This piece joins a shaker's motor to its housing, so that the whole drive can be built on the bench and put in from below. Datum is the shaft's axis and the motor's top face.

The motor weighs 1.2 kg, is 90 mm across and hangs underneath. It has a spigot 22 mm in diameter and 2 mm high, and four M4 threads on a 56 mm circle at 45°. The housing has four M4 bosses facing down, at (±30, ±42) and 3 mm above the datum. A speed sensor stands on top, held by two M3 screws at (±11, 51). Three cable bundles need tying down at (-56, 20), (-24, 55.5) and (24, 55.5).

A 90 mm disc spins 11 mm above the datum. The drive shakes with up to 13 N at 1,100 rpm. We build 3,000 a year.

All interfaces lie in two planes 3 mm apart, so a flat plate does the job: 3 mm S235, laser-cut, with no bends. At 3,000 a year no press tool is needed, and a hole can be moved without cost.

3 mm fills the space between motor face and bosses. It also swallows the 2 mm spigot and gives the sensor's M3 screws six turns of thread. The spigot's hole is 22.2 mm, so the spigot centres the motor and the four 4.5 mm screw holes only clamp it.

The body is 72 x 106 mm, which leaves at least 6 mm from the centres of the housing screws to the edges. A tongue 16 mm wide reaches out to the cable at x = -56. Each tie has a 7 x 3 mm slot with a 5 mm bar outside it, so no separate clips are needed. The outline's corners are rounded to 2 mm.

The part in build123d (millimetres):

```python
"""Motor plate."""

from build123d import *

MOTOR_PCD = 56
SPIGOT_D = 22
PLATE_T, MOUNTS = 3, [(x, y) for x in (-30, 30) for y in (-42, 42)]
MAINS_TIE, MOTOR_TIE, SENSOR_TIE = (-56, 20), (-24, 55.5), (24, 55.5)  # bars of the motor plate
SENSOR_Y, SENSOR_PITCH = 51, 22
CLEAR = {3: 3.4, 4: 4.5, 5: 5.5}  # ISO 273 medium
MOTOR_SCREWS = [Rot(0, 0, a) * Pos(MOTOR_PCD / 2, 0) for a in range(45, 360, 90)]
SENSOR_SCREWS = [(s * SENSOR_PITCH / 2, SENSOR_Y) for s in (-1, 1)]

(x, y), (tie_x, tie_y) = MOUNTS[-1], MAINS_TIE
with BuildPart() as plate:
    with BuildSketch() as outline:
        with Locations((0, -y - 6)):
            Rectangle(2 * x + 12, y + SENSOR_TIE[1] + 8.5, align=(Align.CENTER, Align.MIN))
        with Locations((tie_x - 2.5, tie_y)):
            Rectangle(-tie_x, 16, align=(Align.MIN, Align.CENTER))
        fillet(outline.vertices(), 2)
        # a slot behind each bar for a cable tie
        with Locations(Pos(tie_x + 4, tie_y) * Rot(0, 0, 90), *[Pos(x, y - 4) for x, y in (MOTOR_TIE, SENSOR_TIE)]):
            SlotOverall(7, 3, mode=Mode.SUBTRACT)
        Circle(SPIGOT_D / 2 + 0.1, mode=Mode.SUBTRACT)
        with Locations(*MOUNTS, *[place.position for place in MOTOR_SCREWS]):
            Circle(CLEAR[4] / 2, mode=Mode.SUBTRACT)
        with Locations(*SENSOR_SCREWS):
            Circle(1.5, mode=Mode.SUBTRACT)
    extrude(amount=PLATE_T)

result = plate.part
```
